In a battery module, a flat cell of 42×59×4.5 mm, stuck under a circuit board, lies 1 mm above the floor of a plastic tray. The pad fills that gap and pushes cell and board up against stops with 5 to 10 N, whatever the cell's thickness tolerance. The cell's long edges are rounded to 1 mm, its broad faces may bulge in the middle by 0.36 mm in all as it ages, and ribs leave a floor 41.5 mm wide and 60 mm long, centred under the cell. Air reaches 40 °C, and 50,000 modules a year take one each.

Soft foam gives a nearly steady push over a varying gap. I take self-adhesive sheet 1.5 mm thick, squeezed by 0.5 mm, at which it presses with about 10 kPa.

A full sheet of 40×58 mm would push with 23 N, far too hard, and would bear on the part of the cell that bulges. Cutting out the middle solves both. The frame's 4 mm rim has 720 mm², so it pushes with 7 N, and the 32×50 mm opening leaves the full 1 mm for the cell to swell into. The outer width of 40 mm matches the flat between the cell's rounded edges, so the whole rim bears close to the can's stiff side walls. A steel-rule die cuts the frame, with corners of 1 mm.

The model, in CadQuery:

```python
"""Foam pad."""

import cadquery as cq

FRAME_W, FRAME_L, FRAME_RIM = 40, 58, 4  # open in the middle, where the cell swells
PAD_T = 1.5
SHEET_R = 1
thickness = PAD_T

opening = (
    cq.Workplane("XY")
    .rect(FRAME_W - 2 * FRAME_RIM, FRAME_L - 2 * FRAME_RIM)
    .extrude(thickness)
    .edges("|Z")
    .fillet(SHEET_R)
)

sheet = (
    cq.Workplane("XY")
    .rect(FRAME_W, FRAME_L)
    .extrude(thickness)
    .edges("|Z")
    .fillet(SHEET_R)
    .cut(opening)
)

result = sheet
```
